- Front half of a box over a valve's motor and controller: the front wall, one end wall and most of the top.
- Datum: the middle of the top's outer face; x lengthways, y to the front. The end wall is at -x.
- Whole box: 108 x 71 x 140 mm high. The other half, of 1.52 mm stainless, brings the rear wall, the +x end and a 6 mm strip of top along each.
- Openings in the top: D-sub 9 at (-33.8, 12) and D-sub 15 at (7.5, 12), mounted from behind; M12 plug at (33, -18); two 8 mm square switches at (-43.4, -8) and (-43.4, -20).
- Base: the front wall stands on a ledge; one M3 screw in the middle of the end wall, 4 mm above the lower edge.
- Up to 36 W of heat must get out by itself.
- 300 a year.

Four walls 140 mm deep round a top only 71 mm wide would leave no room for the folding tool. This half has just two, on neighbouring sides, and both can be folded. It is laser cut from 304 sheet, folded at 1.6 mm inside radius, welded to its partner and brushed.

Nearly all of the top belongs to this half, so every connector opening is cut in one piece and no seam crosses them. The top stops 6 mm inside the bends of the other two sides, which puts the weld on flat sheet.

The front wall has the full 108 mm length. The end wall is 67.6 mm wide and fits between the long walls with 0.2 mm to weld at each corner.

Heat leaves through 3 mm holes in two fields, one near the top and one lower down, so warm air rises out and cool air follows. There are 170 in this half, about 1,200 mm² in all.

The part in CadQuery (millimetres):

```python
"""Cover front."""

from math import radians, sqrt, tan
import cadquery as cq

COVER_L = 108
COVER_W = 71
COVER_H = 140
SHEET = 1.52
BEND_R = 1.6
COVER_SEAM = 0.2
COVER_HOLE = 3.5
PLUG_HOLE = 12.6
COVER_SCREW_Z = 4
COVER_STRIP = 6  # the box is too deep for the brake, so it is two halves, welded and brushed over
VENT_HOLE, VENT_PITCH, VENT_RISE, VENT_FIELDS, VENT_COUNTS = 3, 7.5, 6.5, ((10, 4), (91, 6)), (11, 5)
DSUB_9, DSUB_15, DSUB_Y = (-33.8, 25), (7.5, 33.3), 12  # middle and jack post spacing, IEC 60807-3
PLUG_AT, SWITCHES, SWITCH_W = (33, -18), [(-43.4, -8), (-43.4, -20)], 8


def vents(count):
    """Staggered holes of one wall, as (across, down from the top)."""
    return [((i - (count - 1 + row % 2) / 2) * VENT_PITCH, first + row * VENT_RISE)
            for first, rows in VENT_FIELDS for row in range(rows) for i in range(count + row % 2)]


def d_hole(span):
    """The cut-out for a D-sub behind a panel, IEC 60807-3, which lets the plug's shell in; with ears for the jack posts."""
    side = lambda y: span / 2 - 2.6 + y * tan(radians(10))
    half = [(side(-5.7), -5.7), (side(-1.6), -1.6), (span / 2 + 1.6, -1.6),
            (span / 2 + 1.6, 1.6), (side(1.6), 1.6), (side(5.7), 5.7)]
    return (
        cq.Workplane("XY")
        .polyline(half + [(-x, y) for x, y in half[::-1]]).close()
        .extrude(-SHEET)
        .edges("|Z").edges("<Y or >Y").fillet(3.3)
        .edges("|Z").edges("<X or >X").fillet(1.5)
    )


def cover_top(corners):
    """One half's share of the flat top, between the bends."""
    top = (
        cq.Workplane("XY")
        .polyline(corners).close()
        .pushPoints([PLUG_AT]).circle(PLUG_HOLE / 2)
        .pushPoints(SWITCHES).rect(SWITCH_W + 0.6, SWITCH_W + 0.6)
        .extrude(-SHEET)
    )
    for x, span in (DSUB_9, DSUB_15):
        top = top.cut(d_hole(span).translate((x, DSUB_Y, 0)))
    return top


END_W, CORNER = COVER_W - 2 * (SHEET + COVER_SEAM), SHEET + BEND_R
COVER_WALLS = [(180, COVER_L / 2, COVER_W - 2 * CORNER, END_W, VENT_COUNTS[1], [0]),
               (90, COVER_W / 2, COVER_L - 2 * CORNER, COVER_L, VENT_COUNTS[0], [])]
TOP_X, TOP_Y = COVER_L / 2 - CORNER, COVER_W / 2 - CORNER
TOP_SEAM = [(-TOP_X, -TOP_Y), (COVER_STRIP - TOP_X, COVER_STRIP - TOP_Y), (TOP_X - COVER_STRIP, COVER_STRIP - TOP_Y),
            (TOP_X - COVER_STRIP, TOP_Y - COVER_STRIP), (TOP_X, TOP_Y)]
COVER_FRONT = (TOP_SEAM + [(-TOP_X, TOP_Y)], COVER_WALLS)


def make_cover_half(corners, walls):
    """Its top face is z = 0."""
    part = cover_top(corners)
    outer, inner = CORNER * sqrt(0.5), BEND_R * sqrt(0.5)
    for angle, reach, bend, width, count, screws in walls:
        corner = (
            cq.Workplane("XZ", origin=(reach - CORNER, bend / 2, -CORNER))
            .moveTo(0, BEND_R)
            .lineTo(0, CORNER)
            .threePointArc((outer, outer), (CORNER, 0))
            .lineTo(BEND_R, 0)
            .threePointArc((inner, inner), (0, BEND_R))
            .close()
            .extrude(bend)
        )
        wall = (
            cq.Workplane("YZ", origin=(reach, 0, 0))
            .moveTo(0, -(COVER_H + CORNER) / 2)
            .rect(width, COVER_H - CORNER)
            .pushPoints([(x, -down) for x, down in vents(count)])
            .circle(VENT_HOLE / 2)
        )
        if screws:
            wall = wall.pushPoints([(x, COVER_SCREW_Z - COVER_H) for x in screws]).circle(COVER_HOLE / 2)
        wall = wall.extrude(-SHEET)
        for piece in (corner, wall):
            part = part.union(piece.rotate((0, 0, 0), (0, 0, 1), angle))
    return part


result = make_cover_half(*COVER_FRONT)
```
